- Holds a mower's blade motor, cools it, and slides up over bumps.
- Datum: motor axis; z 0 is the motor's mounting face, up is positive.
- Motor: Ø57 x 62, pilot Ø22, four M4 on a 44 mm circle, shaft down; loses 25 W.
- Two ball bushings, 12 x 35, at y ±60, z 77.5 to 112.5, on fixed pins. Springs Ø18.6 round them push up at z 108.5.
- The cup passes an Ø79 hole in the chassis. A bellows grips it on Ø77.4, z 94.5 to 100.5; water stays below.
- A 2.5 mm plastic shield lies under the cup, on the motor's screws, with an Ø58 window that bares the cup's floor to the blades' draught. Four tongues, 14 wide, reach into the window and carry the Ø7.5 screw holes.
- Lead clip, M3, at x -13.5, y 43.
- A bump lifts with 16 N, 95 mm off the axis.
- 30,000 a year.

Heat, a long draw and two precise bores lead to die-cast aluminium. The wall is 2.5 mm, the floor 3, and 1° of draft takes the outside from 74 mm to just under 78 at the flange. The part that moves through the hole stays clear of it.

An O-ring groove in the floor lies outside the screw circle, so one ring seals both the pilot and the screws. Four pads under the floor, 2.4 mm high, pass through the shield. The screws clamp on metal and nip the plastic by only 0.1 mm.

A bump makes 16 × 95 = 1.5 N m, which two arms of the flange carry to the bushings. Each bushing sits in 20 mm of boss, reamed to 12 H7 (12.000 to 12.018) after casting. A seat of 11.96 would hold it by the press alone, but that press of up to 0.04 mm would squeeze its balls onto the pin. So retaining compound holds the bushings, and a fixture with two pins keeps them in line and at their height while it cures. A hood round the boss holds the spring. Reaming, drilling and tapping share one jig. The motor's temperature is still to be tested. Moving air reaches only the bared floor and the wall below the chassis: about 6,400 mm² at the highest cut, 60 mm, where the cup hangs out least. If that sheds 30 W/m²K, and the 18,400 mm² inside the bellows 5, then 25 W warm the cup by 25 / 0.284 = 88 K, so the test must come before the die is cut, and be run at that height.

The part in CadQuery (millimetres):

```python
"""Motor cup. The origin is on the motor's axis, 28.5 below its mounting face: take 28.5 from a z here to get the brief's. x is forward, y left, z up."""

import math
import cadquery as cq

WALL = 3
DRAFT = 1
CUP_CLIP = (-13.5, 43, 108)
SHIELD_Z = 23
CUP_PAD = 7
CUP_D, CUP_Z, CUP_WALL, MOTOR_BOLTS = 74, (25.5, 132), 2.5, 44
PIN_Y = 60
LUG_Z = 120
LUG_TOP = 140
CUP_EAR, SPRING_SEAT = PIN_Y + 14, LUG_TOP - WALL
BUSHING = (6, 12, 35)  # LM6LUU, held with retaining compound; its two rows of balls take the moment of a bump


def slope(degrees):
    return math.tan(math.radians(degrees))


def peg(x, y, start, end, d, draft):
    """A round boss or core pin, d across at start and narrowing by the draft toward end."""
    length = abs(end - start)
    way = cq.Vector(0, 0, math.copysign(1, end - start))
    return cq.Solid.makeCone(d / 2, d / 2 - length * slope(draft), length, cq.Vector(x, y, start), way)


def section(points):
    """A half section (radius, z) revolved about z."""
    return cq.Workplane("XZ").polyline(points).close().revolve(360, (0, 0, 0), (0, 1, 0))


def circle(d, count, start=0):
    return [(d / 2 * math.cos(t), d / 2 * math.sin(t)) for t in (math.radians(start + 360 * k / count) for k in range(count))]


def cup_radius(z):
    return CUP_D / 2 + (z - CUP_Z[0]) * slope(DRAFT)


def cup_flange():
    """The flange with an ear for each pin, narrowing downward by its draft."""
    top = CUP_Z[1]
    rim = cq.Wire.makePolygon(
        [cq.Vector(x, y, 0) for x, y in [
            (28, -22), (28, 22), (15, CUP_EAR), (-15, CUP_EAR),
            (-28, 22), (-28, -22), (-15, -CUP_EAR), (15, -CUP_EAR),
        ]],
        close=True,
    )
    rim = rim.fillet2D(4, [v for v in rim.Vertices() if abs(v.Center().y) > PIN_Y])
    lower = rim.offset2D(-WALL * slope(1.5))[0]
    return cq.Solid.makeLoft(
        [rim.translate(cq.Vector(0, 0, top)), lower.translate(cq.Vector(0, 0, top - WALL))], True
    )


def cup_casting():
    """The motor cup as it leaves the die. It takes the motor's heat to the draught of the blades."""
    floor, top = CUP_Z
    cup = cq.Workplane(obj=peg(0, 0, floor, top, CUP_D, -DRAFT)).faces("<Z").edges().fillet(1.5)
    cup = cup.union(cup_flange())
    for y in (PIN_Y, -PIN_Y):  # a hood for each spring, and in it the boss for the bushing
        cup = (
            cup.union(peg(0, y, top, LUG_TOP, 26, 3))
            .cut(peg(0, y, top - WALL, SPRING_SEAT, 21.4, 4))
            .union(peg(0, y, SPRING_SEAT, LUG_Z, 16, 1.6))
        )
    for x, y in circle(MOTOR_BOLTS, 4, 45):  # the motor's screws seat on these, and nip the shield by 0.1
        cup = cup.union(peg(x, y, SHIELD_Z + 0.1, floor, CUP_PAD, -4))
    inside = section([
        (0, floor),
        (11.05, floor),
        (11.35, floor + WALL),
        (CUP_D / 2 - CUP_WALL, floor + WALL),
        (cup_radius(top) - CUP_WALL, top),
        (0, top),
    ])
    inside = inside.edges(cq.selectors.RadiusNthSelector(-2)).fillet(1.5)
    cup = cup.cut(inside)
    cup = cup.cut(section([(25.65, floor + WALL), (27.9, floor + WALL), (27.72, floor + WALL - 1.15), (25.83, floor + WALL - 1.15)]))  # groove for an O-ring 52 x 1.5
    for y in (PIN_Y, -PIN_Y):
        cup = cup.cut(peg(0, y, LUG_TOP, LUG_Z, BUSHING[1] - 0.6, 2.2))
    return cup


def cup_holes():
    """(x, y, diameter) of what is drilled through the casting: seats reamed to 12 H7 for the bushings, the motor's screws, and M3 for the cable clip."""
    return [*((0, y, BUSHING[1]) for y in (PIN_Y, -PIN_Y)), *((x, y, 4.5) for x, y in circle(MOTOR_BOLTS, 4, 45)), (*CUP_CLIP[:2], 3)]


cup = cup_casting()
for x, y, d in cup_holes():
    cup = cup.cut(cq.Workplane("XY", origin=(x, y, SHIELD_Z)).circle(d / 2).extrude(LUG_TOP - SHIELD_Z))

result = cup
```
